- One of a pair that grips a hardened steel catch wheel in a motor brake. The wheel slips between them in a violent stop.
- The wheel's rubbing face runs from 20 to 24 mm diameter.
- Shaft: 19.94 mm across, with two flats 18 mm apart. The washer must turn with it, so that nothing rubs on the disc spring behind one washer or the retaining ring behind the other.
- Axial room for each washer: 0.8 mm.
- Spring force: 170 N, when pressed at the edges of the disc spring, which is 26 mm outside with a 20.4 mm bore. The pair must slip between 0.56 and 1.41 N·m.
- A locking pin beside the wheel comes within 12.5 mm of the shaft's axis.
- Dry, inside a closed joint. 300 a year.

Bronze against hardened steel slips without seizing, so I cut these from hard phosphor bronze strip. The strip brings the 0.8 mm thickness with it, and a laser cuts the shaped bore without a punch.

The outside is 24 mm: it covers the wheel's whole rubbing face and stays 0.5 mm clear of the pin. The bore is a 20.2 mm circle with two flats 18.1 mm apart, a loose fit on the shaft, so the spring can close the stack freely while the flats carry the torque.

The mean rubbing radius is 11.05 mm. Two faces under 170 N slip at 2 x 0.15 x 170 x 0.01105 = 0.56 N·m with friction at 0.15, and at 1.31 with 0.35. Both lie inside the limits, though with little to spare.

As drawn, however, the pair misses the upper limit. The disc spring's rim overhangs the washer by 1 mm, so the spring bears on the washer's 24 mm edge, and the shorter lever turns 170 N into 170 x (26 - 20.4) / (24 - 20.4) = 264 N. The wheel then slips at 0.88 to 2.04 N·m, up to 0.63 too high. The pin leaves no room for a wider washer, so before these are made the spring must be changed for one that gives 170 N in the same space when pressed at 24 mm diameter.

The model, in build123d:

```python
"""Wrist friction washer."""

from dataclasses import dataclass
from build123d import *

PIN_STROKE = 3
FRICTION_WASHER = 0.8
FLAT = 1


@dataclass(frozen=True)
class Rear:
    """What sits behind the motor: shaft end, brake, encoders and board."""
    name: str
    bearing: tuple  # bore, outside; sealed on both sides, so the front one keeps the grease from the gap round the axle
    axle: tuple  # bore, outside
    shaft_bore: float
    star: float  # radius over the arms
    posts: float  # radius of the board's screws
    sink: float  # radius of the heat sink plate
    board: float  # radius
    notch: float  # radius at which wires pass the board
    plugs: float  # radius of the plugs
    spring: tuple  # the brake's disc spring: outside, fitted height
    circlip: tuple  # DIN 471: groove, width, lugs, gap
    bridge: float  # radius of the power transistors
    pad: tuple  # their thermal pad

    tail = property(lambda r: r.bearing[0])  # shaft diameter under star and encoder ring
    journal = property(lambda r: r.axle[1] - 1)  # both ends of the axle
    ring_seat = property(lambda r: r.journal - 1)
    motor_track = property(lambda r: r.star - 1.5)
    small_plugs = property(lambda r: r.board - 8)
    land = property(lambda r: r.tail + 5)  # shaft diameter under the seal's lip
    output_track = property(lambda r: r.journal / 2 + 5)


WRIST_REAR = Rear("Wrist", (20, 32), (9, 14), 15, 16, 22, 30, 39, 32, 24.5, (26, 0.55), (19, 2.6, 4, 3.6), 16.5, (7, 24))
rear = WRIST_REAR

with BuildPart() as washer:
    with BuildSketch():
        Circle(rear.star - PIN_STROKE)
        with BuildSketch(mode=Mode.SUBTRACT):
            Circle(rear.tail / 2 + 0.1)
            Rectangle(rear.tail - 2 * FLAT + 0.1, 2 * rear.tail, mode=Mode.INTERSECT)
    extrude(amount=FRICTION_WASHER)

result = washer.part
```
